Four of these push up the lift frame of a 400 kg under-rack robot, one near each corner, so 1,200 are needed a year.

Datum: plane A, the face of the lift lever below.

- Lower joint: a 12 mm pin stands 15.2 mm out of A, up to its 18 mm head. On it go a flanged plain bush (12 × 14 × 12, flange 20 × 1, against A) and an 18 × 1.2 washer under the head. End play 0.4 to 0.8 mm
- Upper joint: 95 mm from the lower. A lug on the frame holds its own bush, whose flange face lies 1 mm from A on the link's side
- The upper pin is a screw with a 12 × 22.2 shoulder and M8 thread, 8.5 long. It is held by the link; 15.2 mm of shoulder stand out towards the lug
- Push: 1.4 kN standing, 2.3 kN in the hardest stop, acting 7.2 mm outside the link's face at the upper joint
- The lever turns 74° against the link

The two ends want different thicknesses. Below, the pin's 15.2 mm less flange, washer and 0.6 of play leaves an eye 12.4 thick. Above, the screw needs a 7 mm seat and 8.5 of thread, which is 15.5.

So the link is laser-cut from 15.88 mm S355 plate, and the lower eye is counterbored 20 mm wide to 12.4. The counterbore also takes the washer and part of the 18 mm head. The bush's bore is reamed to 14, with a 1.2 mm chamfer that clears the radius under its flange.

The upper seat is bored 12 × 7, so that the shoulder and not the thread takes the bending.

The push acts off centre, about 15 mm from the plate's middle at the upper joint. In the 16 mm wide shank, 2.3 kN gives about 52 MPa of bending and 9 of compression, well within S355. Both eyes are 28 mm across and run into the shank with 12 mm radii.

The model, in CadQuery:

```python
"""Lift link. Of the levers' plate, for the seat of its upper pin; the lower eye is counterbored to a thickness of 12.4.

The origin lies on the lower joint's axis, in the counterbore's floor. x points to the upper joint, and z to plane A, which lies at z = 13.4.
"""

import cadquery as cq

BUSH_LEAD = {20: 1.7, 12: 1.2}
LEVER_T = 15.88
EYE_D = 28
LINK_L = 95
LINK_T = 12.4
LINK_W = 16
EYE_PIN = 12
EYE_BUSH_D = 14
SHORT_THREAD = 8
SHORT_SUNK = 7
LINK_WELL = 20


def seat(body, at, d, depth=None, lead=0.5):
    """A bore with a lead-in chamfer."""
    return body.pushPoints([at]).cskHole(d, d + 2 * lead, 90, depth)


def pin_seat(body, at):
    """For a short shoulder screw: a bored seat, and the thread through the rest of the plate."""
    body = body.pushPoints([at]).hole(SHORT_THREAD)
    return seat(body, at, EYE_PIN, SHORT_SUNK)


def rod_body(length):
    return (
        cq.Workplane("XY", origin=(0, 0, LINK_T))
        .pushPoints([(0, 0), (length, 0)])
        .circle(EYE_D / 2)
        .extrude(-LEVER_T)
        .moveTo(length / 2, 0)
        .rect(length, LINK_W)
        .extrude(-LEVER_T)
        .edges("|Z")
        .filter(lambda e: abs(abs(e.Center().y) - LINK_W / 2) < 0.01)
        .fillet(12)
    )


link = rod_body(LINK_L)
link = seat(link, (0, 0), EYE_BUSH_D, lead=BUSH_LEAD[EYE_PIN])
link = link.cut(cq.Workplane("XY").circle(LINK_WELL / 2).extrude(LINK_T - LEVER_T))
link = pin_seat(link, (LINK_L, 0))

result = link
```
